Wafer cassettes go into a cleanroom machine through this end door, which opens by 132°.

Widths in mm are from the hinge pin, heights from the floor, depths from the skin's face.

- Doorway: widths 38 to 676, heights 168 to 1,990. Corner covers leave room from −12 to 726; a top band begins at 2,090.
- Three hinges, 110 long, with their pin 6 deep and their middles at 310.5, 1,082.5 and 1,854.5. Their arms swing round the door's edge.
- Foam seal at sides and top: front 17 deep, 10 wide (4 on the hinge side), pushes back with 5 kPa.
- Safety switch at 699 / 1,085 holds the door with 250 N. Its target plate on the door is 25 wide.
- Handle: M5 screws at width 690, heights 1,005 and 1,165.
- Tinted pane, 570 × 957, centred at 357 / 1,521.5, bonded by a 15 rim. A 30 wide stiffener stands beside it.
- Wiped with isopropanol. Ten a year.

The door is a tray of 1.5 mm 304 sheet, 730 × 1,995, laser cut, folded on a long brake, and polished after the hinge plates are welded on. It overlaps the doorway by 46 on each side and keeps a gap of 4 to the corner covers.

Its flanges are 20 deep and sink 3 into the side seals. They have no return lips: on the free side, which the magnet holds, a bare 1.5 edge needs only 1.5 × 1,995 × 0.005 = 15 N. A lip that bears on most of the seal's 10 would need over 80 N, a third of the magnet's 250.

At each hinge the edge is notched, 112 high and 6.5 deep, so the arms can swing round it with 1 to spare above and below.

The window is 540 × 927, which leaves the pane its 15 rim. The margin of 95 on the free side takes that rim, the stiffener and the switch's target side by side. Two Ø5.5 holes near the free edge hold the handle.

The part in OpenSCAD (millimetres):

```openscad
// Cassette door, seen from outside. The origin is the lower left corner of its face,
// 8 to the left of the hinge pin and 85 over the floor.

$fn = 96;

WIDTH = 1090;
SKIRT = 85;
DOOR_TOP = 2080;
DOOR_H = DOOR_TOP - SKIRT;
CORNER = 176;
SKIN = 1.5;                                     // sheet
SEAM = 4;                                       // gap between panels
BEND = 4;                                       // inside radius of the folds on the long brake
DOOR_DEPTH = 20;
END_HALF = WIDTH / 2 - CORNER;
END_DOOR_W = 2 * (END_HALF - SEAM);
WINDOW_MARGIN = 95;
WINDOW_R = 50;
WINDOW_TOP = 1985;
WINDOW_SILL = 1058;
HINGE_L = 110;
HINGE_Z = [for (k = [-1, 0, 1]) DOOR_H / 2 + k * 772];
PULL_IN = 32;
PULL_Z = 1085;
PULL_PITCH = 160;
CLEAR_5 = 5.5;                                  // clearance hole for M5
eps = 0.01;

function about(size, middle = 0) = [middle - size / 2, middle + size / 2];

// Cuts an outline drawn in x and z through the front sheet.
module cut_skin() {
    translate([0, SKIN + eps, 0])
        rotate([90, 0, 0])
            linear_extrude(SKIN + 2 * eps)
                children();
}

// A rectangle with its two lower corners rounded.
module trough(w, depth, r) {
    hull() {
        for (x = [r, w - r])
            translate([x, r]) circle(r);
        translate([0, depth - 1]) square([w, 1]);
    }
}

// Bent sheet: a channel w wide, open toward +y.
module folded(w, depth) {
    difference() {
        trough(w, depth, BEND + SKIN);
        translate([SKIN, SKIN]) trough(w - 2 * SKIN, depth, BEND);
    }
}

// A panel with four flanges toward +y, from its lower left corner.
module tray(w, h, depth) {
    bend = BEND + SKIN;
    gap = SKIN + 0.2;

    translate([0, 0, bend])
        linear_extrude(h - 2 * bend)
            folded(w, depth);
    translate([w - bend, 0, 0])
        rotate([0, -90, 0])
            linear_extrude(w - 2 * bend)
                folded(h, depth);

    // flanges run on past the bends, almost to the corners
    for (z = [0, h - SKIN])
        translate([gap, bend, z])
            cube([w - 2 * gap, depth - bend, SKIN]);
    for (x = [0, w - SKIN])
        translate([x, bend, gap])
            cube([SKIN, depth - bend, h - 2 * gap]);
}

// The opening in a door or panel w wide.
module window(w, sill) {
    height = WINDOW_TOP - sill;
    middle = (WINDOW_TOP + sill) / 2 - SKIRT;
    cut_skin()
        translate([w / 2, middle])
            offset(r = WINDOW_R)
                square([w - 2 * WINDOW_MARGIN - 2 * WINDOW_R, height - 2 * WINDOW_R], center = true);
}

// The edge at x = 0 is notched for the hinges, whose pin is at x = 8.
module door_leaf(w) {
    notch = BEND + SKIN + 1;
    difference() {
        tray(w, DOOR_H, DOOR_DEPTH);
        for (z = HINGE_Z)
            translate([-notch, -eps, z - (HINGE_L + 2) / 2])
                cube([2 * notch, DOOR_DEPTH + 2 * eps, HINGE_L + 2]);
        cut_skin()
            for (z = about(PULL_PITCH, PULL_Z - SKIRT))
                translate([w - PULL_IN, z]) circle(d = CLEAR_5);
    }
}

difference() {
    door_leaf(END_DOOR_W);
    window(END_DOOR_W, WINDOW_SILL);
}
```
